- Keeps fingers off three bars that stay live at 415 V when the breaker is open. A fitter should see the joints through it. Origin: the middle bar, level with the breaker's top, on the mounting panel's face; y up, z off the panel.
- Bars: 40 x 10 mm at 70 mm pitch, their backs at z = 50, rising to the cabinet's roof at y = 172. They leave by an opening in it, x = ±125 and z = 30 to 80, under an insulating plate whose underside is at y = 175. The plate's screw heads hang down to y = 166 at x = ±113.
- Fuse holders on the middle and right bars reach z = 96.
- Five leads, up to 5.5 mm thick, go out to the right at y = 75, their centres between z = 63 and 87. They are connected before this part goes on.
- The panel has M5 threads at x = ±120, y = 30. A 3 mm insulating sheet already lies on it there.
- No gap may admit a 12 mm finger.
- Air up to 57 °C should the fans stop.
- 60 a year.

It has to insulate, be clear and go on last, over wires that are already connected. I bend a hat section from 3 mm clear polycarbonate, hot over a form. A metal cover would hide the joints and could touch the bars.

The hat is 214 mm wide outside, so its walls stand 14 mm from the outer bars. Its top is 104 mm off the panel, which leaves 5 mm over the fuse holders. It is 163 mm tall: 2 mm remains above the breaker and 7 mm below the roof, both too small for a 12 mm finger. But the roof's opening reaches 18 mm past each side wall, and there the gap runs up to the plate. A shroud of 160 mm would leave 13 mm, and a finger would get in over the wall toward the live bars. With the top edge at y = 165 the gap is 10 mm, and 1 mm remains under the plate's screw heads as the shroud slips in.

The leads leave by a slot in the right wall. It is 8 mm wide, so a finger can't follow, and it runs out through the lip. The shroud therefore slips straight back over the leads, and no lead has to be disconnected for a check. The bars behind it are live even with the breaker open, so the cabinet's supply must be switched off and locked before the shroud comes off.

The lips reach 21 mm beyond the walls and carry the two 5.5 mm screw holes, where a driver gets at them from the front.

The part in build123d (millimetres):

```python
"""Terminal shroud. Its origin is at half its height, 83.5 mm above the breaker's top.

The heights 1783.5, 1730 and 1775 count from the floor; the breaker's top is at 1700.
"""

from build123d import *

SHROUD, SHROUD_T, SHROUD_LIP, SHROUD_Z, SHROUD_SCREWS = (214, 163, 104), 3, 21, 1783.5, [(-120, 1730), (120, 1730)]
LEAD_SLOT, LEAD_SLOT_Z = (8, 92), 1775  # in the shroud's side, too narrow for a finger
CUT, THROUGH, ORIGIN = Mode.SUBTRACT, 4000, [(0, 0)]


def shifted(spots, by):
    return [(x + by[0], y + by[1]) for x, y in spots]


def ends(span):
    return span if isinstance(span, tuple) else (-span / 2, span / 2)


def slab(size, span, at=ORIGIN, r=0, plane=Plane.XY, mode=Mode.ADD):
    """Extrudes a rectangle, with corners of radius r, at each spot."""
    low, high = ends(span)
    with BuildSketch(plane.offset(low)) as sketch:
        with Locations(*at):
            RectangleRounded(size[0], size[1], r) if r else Rectangle(size[0], size[1])
    extrude(sketch.sketch, high - low, dir=plane.z_dir, mode=mode)


def disc(d, span, at=ORIGIN, plane=Plane.XY, mode=Mode.ADD):
    low, high = ends(span)
    with BuildSketch(plane.offset(low)) as sketch:
        with Locations(*at):
            Circle(d / 2)
    extrude(sketch.sketch, high - low, dir=plane.z_dir, mode=mode)


def holes(d, at=ORIGIN, span=THROUGH, plane=Plane.XY):
    disc(d, span, at, plane, CUT)


def cutout(size, at=ORIGIN, r=0, span=THROUGH, plane=Plane.XY):
    slab(size, span, at, r, plane, CUT)


def contour(points, plane):
    """A closed outline through (u, v) or (u, v, corner radius)."""
    with BuildSketch(plane) as sketch:
        with BuildLine():
            Polyline(*[p[:2] for p in points], close=True)
        make_face()
        for u, v, r in [p for p in points if len(p) == 3]:
            fillet(sketch.vertices().sort_by_distance((u, v, 0))[0], r)
    return sketch.sketch


def prism(points, span, plane=Plane.XY, mode=Mode.ADD):
    low, high = ends(span)
    extrude(contour(points, plane.offset(low)), high - low, dir=plane.z_dir, mode=mode)


def folded(path, t, r, span, plane=Plane.XY):
    """Sheet of thickness t along a middle line with square bends of inside radius r."""
    ways = [(Vector(*b) - Vector(*a)).normalized() for a, b in zip(path, path[1:])]
    left, right = [], []
    for (u, v), before, after in zip(path, ways[:1] + ways, ways + ways[-1:]):
        turn = round(before.cross(after).Z)
        across = (before + after if turn else before) * (t / 2)
        for side, edge in ((1, left), (-1, right)):
            edge.append((u - side * across.Y, v + side * across.X) + ((r if turn == side else r + t,) if turn else ()))
    prism(left + right[::-1], span, plane)


wall, lip, low, high = (SHROUD[0] - SHROUD_T) / 2, SHROUD[0] / 2 + SHROUD_LIP, 1.5 * SHROUD_T, SHROUD[2] - SHROUD_T / 2
with BuildPart() as piece:
    folded([(-lip, low), (-wall, low), (-wall, high), (wall, high), (wall, low), (lip, low)], SHROUD_T, SHROUD_T, SHROUD[1], Plane.XZ)
    holes(5.5, shifted(SHROUD_SCREWS, (0, -SHROUD_Z)))
    cutout((LEAD_SLOT[0], 2 * LEAD_SLOT[1]), [(LEAD_SLOT_Z - SHROUD_Z, 0)], 3, (0, THROUGH), Plane.YZ)

result = piece.part
```
